A talking toy hears its own loudspeaker through the air inside and through its shell. This part holds the microphone and shuts out both.

Datum: front face of the circuit board. The microphone is a capsule 6 in diameter and 2.2 high on two long pins 1.9 apart, which are soldered in the board. Its back must sit 6.6 above the board, and your part should set that height during soldering. The chest has a flat round seat, 9 in diameter, 9.4 above the board, with a recess 5.4 in diameter and 1.2 deep in its middle. The sound hole, 1.5 in diameter, opens there 2.5 below the axis, so it cuts the seat out to 3.25 from the axis. The board is screwed down toward this seat, so your part is closed in between the two. The capsule must not touch the chest. Sideways there is room for 10 in diameter, but the lowest key passes 4.5 above the axis, and the toy's floor passes 4.1 below the axis at the chest end.

Only the assembly squeeze loads it; indoor temperatures. We build 50,000 toys a year with one each.

Sealing and isolation both call for something soft, so it is a sleeve of silicone, pressed in a simple mould with two pins that meet at the step in its bore.

It is 10.0 long in a space of 9.4. Screwing down the board squeezes it by 0.6, or 6 %, which seals its front edge against the chest without pushing hard on the board. The capsule's front is then at 8.8, leaving 0.6 to the seat, so shell vibration reaches it only through rubber and its two thin pins.

The upper bore is 5.66 for the 6 mm capsule. The 6 % stretch grips it and closes the path round its side. At 6.6 the bore steps in to 4.6, and the capsule rests on that step while its pins are soldered. The outside is 8 in diameter, widening to 8.2 at the board for draft, which leaves a wall of about 1.2 round the capsule.

CAD program (CadQuery, mm):

```python
"""Microphone boot. It stands on the board, and its step sets the microphone's height for soldering. The chest then squeezes it, 0.6 short of the microphone"""

import cadquery as cq

MIC = (6, 2.2)
MIC_LIFT = 6.6
MIC_SEAT_Y = -27.6
BOOT = 8
BOOT_SQUEEZE = 0.6
BOOT_STRETCH = 1.06
MAIN_Y = -18.2

length, r, neck = MAIN_Y - MIC_SEAT_Y + BOOT_SQUEEZE, MIC[0] / 2 / BOOT_STRETCH, MIC[0] / 2 - 0.7
boot = (
    cq.Workplane("XZ")
    .polyline([(neck + 0.15, 0), (BOOT / 2 + 0.1, 0), (BOOT / 2, length), (r, length), (r, MIC_LIFT), (neck, MIC_LIFT)])
    .close()
    .revolve(360, (0, 0, 0), (0, 1, 0))
)

result = boot
```
